Design the cross member of a gripper's jaw carrier. It ties two hanger plates together and holds the jaw's cylinder and the nut that sets the width. Every kilogram here costs the robot's lift drive five.

Coordinates: u outward from the gripper's middle, v along the jaw, from its centre. The hangers' inner faces are at v = ±223 mm, each with two holes for M8 screws at u = 118 and 156, all at one height. Two blocks carry the cylinder, each held by M6 screws at u = 47 and 73, at v = 33.6 and 126.4. A post for the nut has M6 threads at u = 52.5, v = ±12. Blocks and post stand on one level face, 9.5 mm above the M8 screws.

The cylinder pushes along u with 2.1 kN at v = 80, 48 mm above that face. At v = 80 a crank swings as near as u = 176 level with that face, and u = 156 some 40 mm above it. We need 240 a year.

All of this lies in one plane, so a single flat plate does it: 6061-T6, 19.05 mm thick, for low mass. Its outline is laser-cut. The six 6.6 mm holes for the M6 screws are drilled, as they are too small to laser cleanly through this thickness. Only its ends are milled, to 446 mm, which sets the hangers parallel. That thickness puts the M8 threads in the middle of each end, 20 mm deep.

The ends are 66 mm wide, from u = 104 to 170, to seat on the hangers. A tongue reaches in to u = 38, only from v = −26 to 138, where the blocks and the post stand.

Between the ends the outer edge steps back to u = 145. That saves weight and leaves 31 mm to the crank.

The narrowest part is 41 mm wide, near v = −60 to −120. The far hanger takes 2,100 × 143 / 446 = 673 N, so bending there reaches about 20 MPa. Twist from the raised cylinder adds less than 25 MPa.

CAD program (build123d, mm):

```python
"""Yoke."""

from functools import cache
from build123d import *

Y = Vector(0, 1, 0)
DOWN = (Align.CENTER, Align.CENTER, Align.MAX)
CUT = Mode.SUBTRACT


def grid(xs, ys):
    return [Vector(x, y) for x in xs for y in ys]


def both(size):
    return (-size, size)


T16 = 15.88
T19 = 19.05
PITCH = {3: 0.5, 4: 0.7, 5: 0.8, 6: 1, 8: 1.25, 10: 1.5, 12: 1.75, 16: 2, 20: 2.5, 24: 3}
CORE = {3: 2.5, 4: 3.3, 5: 4.2, 6: 5, 8: 6.8, 10: 8.5, 12: 10.2, 16: 14, 20: 17.5, 24: 21}
CLEAR = {3: 3.4, 4: 4.5, 5: 5.5, 6: 6.6, 8: 9, 10: 11, 12: 13.5, 16: 17.5, 20: 22}
PROFILE = (40, 80)
PROFILE_V = 203
HANGER_V = PROFILE_V + PROFILE[0] / 2
YOKE_U = (38, 104, 170)
YOKE_SCREWS_U = (118, 156)
CYLINDER_V = 80
TRUNNION_U = 60
BARREL = 75
WIDTH_RANGE = (-15, 60)
LEAD_NUT, COLLAR, LEAD_BUSH = (22, 44, 8, 32), (30, 10), (20, 20)
NUT_POST_U = LEAD_BUSH[1] / 2 + 3 + COLLAR[1] - WIDTH_RANGE[0] + LEAD_NUT[3] - LEAD_NUT[2] - T19


def facing(point, way, x_dir=None):
    """A spot on a face that looks along way."""
    return Location(Plane(origin=point, x_dir=x_dir, z_dir=way))


def tapped(size, depth=None):
    if depth is None:
        Hole(size / 2)
    else:
        Cylinder(size / 2, depth, align=DOWN, mode=CUT)
        Cylinder(CORE[size] / 2, depth + 3 * PITCH[size], align=DOWN, mode=CUT)


def clearance(size):
    Hole(CLEAR[size] / 2)


def outline(points, corner=0):
    with BuildSketch() as sketch:
        Polygon(*[(p[0], p[1]) if isinstance(p, tuple) else (p.X, p.Y) for p in points], align=None)
        if corner:
            fillet(sketch.vertices(), corner)
    face = sketch.face()
    return face if face.normal_at().Z > 0 else -face


TRUNNION_V = [CYLINDER_V + side * (BARREL / 2 + 1 + T16 / 2) for side in (-1, 1)]
TRUNNION_SCREWS = grid([TRUNNION_U + u for u in both(13)], TRUNNION_V)
NUT_POST_SCREWS = grid([NUT_POST_U + T19 / 2], both(12))


@cache
def make_yoke():
    """Joins a jaw's two hangers, and carries its cylinder and its width nut."""
    tongue, back, front = YOKE_U
    with BuildPart() as part:
        extrude(outline([(back, -HANGER_V), (front, -HANGER_V), (front, -160), (front - 25, -120), (front - 25, 135), (front, 160), (front, HANGER_V), (back, HANGER_V), (back, 165), (back - 25, 138),
                         (tongue, 138), (tongue, -26), (back - 30, -26), (back, -60)]), T19)
        with Locations(*TRUNNION_SCREWS, *NUT_POST_SCREWS):
            clearance(6)
        with Locations(*[facing((u, side * HANGER_V, T19 / 2), Y * side) for side in (-1, 1) for u in YOKE_SCREWS_U]):
            tapped(8, 20)
    return part.part


result = make_yoke()
```
